A circuit board with 200 V motor phases sits behind a window in a robot's cast aluminium elbow. Close that window. It is 58 mm wide and 124 mm high; take its centre as origin. The machined face round it runs from −41 to +46 mm across and from −74 to +77 mm in height, with R12 at the outer corners. On the negative side a slot for a motor's leads runs out of the window through this face, from −50 to −40 mm in height. A rubber strip fills it from −43 to −38 mm across; the lid must reach onto the strip. The housing's threads will follow your pattern.

Welding spatter lands here, and fingers must stay out. A service fitter opens it with one hex key, perhaps once a year. There is no other load. 1,000 a year, in the arm's off-white.

The lid only has to stop spatter and fingers, so a flat sheet is enough. I choose DC01 steel, 2 mm thick: hot spatter would mark or melt a plastic lid, and this gauge lies flat between four screws without a folded rim.

The outline is 82 × 142 mm with R6 corners. It overlaps the window by at least 8 mm all round and stays inside the machined face. Its edge at −40 mm covers 2 mm of the rubber strip, which closes the lead slot too. Four 4.5 mm holes for M4 button heads stand on 69 × 127 mm, outside the window, so the threads are in full metal.

All of it is one laser cut without a bend, and 1,000 a year needs no press tool. The lid is tumbled to take off the burr, since a fitter handles it, then powder coated.

The powder insulates, so with plain screws nothing would surely earth the lid, and a loose phase wire could put 200 V on it. One screw therefore holds an M4 lock washer with inner teeth, which lie wholly under the button head: it bites through the powder and joins the lid, through the screw, to the earthed elbow. That screw goes in without thread locker, which could insulate its thread, and the fitter puts the washer back at each opening. The washer is 0.5 mm thick, so the M4 × 8 screw keeps 5.5 mm in the housing.

CAD program (FreeCAD, mm):

```python
"""Junction lid. The window's centre, the brief's origin, is at x = 79, y = -3 here; the lid's back lies on z = 0."""

import FreeCAD as App
import Part
from FreeCAD import Vector

CLEARANCE = {3: 3.4, 4: 4.5, 5: 5.5, 6: 6.6, 8: 9, 10: 11, 16: 18}


def grid(us, vs):
    return tuple((u, v) for u in us for v in vs)


LID_T = 2
# One of these screws holds a toothed lock washer, which earths the lid through its powder
JUNCTION_SCREWS = grid((45, 114), (-66, 61))

sheet = Part.makeBox(121 - 39, 69 + 73, LID_T, Vector(39, -73, 0))
corners = [e for e in sheet.Edges if e.BoundBox.ZLength > LID_T / 2]
sheet = sheet.makeFillet(6, corners)

holes = [Part.makeCylinder(CLEARANCE[4] / 2, LID_T + 2, Vector(u, v, -1)) for u, v in JUNCTION_SCREWS]
result = sheet.cut(holes)
Part.show(result)
```
